Keep grease in and wash water out where a motor is bolted to the flat lid of a wheel gearbox. The motor's round flange is 136 mm across, and its 30 mm pilot enters a bore in the lid. From the motor's axis, five M5 screws sit at a radius of 62 mm, at 0, 65, 150, 210 and 295 degrees. The two at 150 and 210 go into holes that run right through the lid to the grease. The joint doesn't move, but it is opened for repairs. We fit 1,200 a year.

Two of the screw holes lead to the grease, so a seal round the pilot alone would leave them open. I cover the whole flange with a flat ring, 136 mm outside and 31 inside, which clears the 30 mm pilot. Five 5.5 mm holes let the screws through with rubber all round each.

NBR stands up to grease and water. The ring is 0.5 mm thick, so that the motor still sits almost on the lid. I meant it to be squeezed to 0.4, a fifth, but it won't be: solid rubber yields only by bulging out at its edges, and this ring is 52.5 mm wide. Five screws at about 6 kN each put 30 kN on 13,650 mm², or 2.2 MPa. That presses the rubber into the machining marks but leaves the ring close to 0.5 mm. The motor so sits about 0.1 mm further out than meant, and the screws must not be overtightened to reach 0.4. It is laser cut from sheet, which needs no cutting die, and a fitter can replace it whenever the motor comes off.

The part in OpenSCAD (millimetres):

```openscad
// Motor gasket. Seals the lid's pilot bore and the screw holes under the motor's flange.

$fn = 192;

MOTOR_PILOT = 30;
CASE_R = 68;
GASKET_FREE = 0.5;

function polar(r, angle) = [r * cos(angle), r * sin(angle)];

// about the motor's axis
LONG_SCREWS = [for (a = [-65, 0, 65]) polar(CASE_R - 6, a)];  // through motor flange and lid
FLANGE_SCREWS = [for (a = [-150, 150]) polar(CASE_R - 6, a)];
MOTOR_SCREWS = concat(LONG_SCREWS, FLANGE_SCREWS);

eps = 0.01;

module holes(places, d, z0, z1) {
    for (p = places)
        translate([p[0], p[1], z0 - eps])
            cylinder(d = d, h = z1 - z0 + 2 * eps);
}

module bush(bore, outside, width) {
    difference() {
        cylinder(d = outside, h = width);
        translate([0, 0, -eps])
            cylinder(d = bore, h = width + 2 * eps);
    }
}

difference() {
    bush(MOTOR_PILOT + 1, 2 * CASE_R, GASKET_FREE);
    holes(MOTOR_SCREWS, 5.5, 0, GASKET_FREE);
}
```
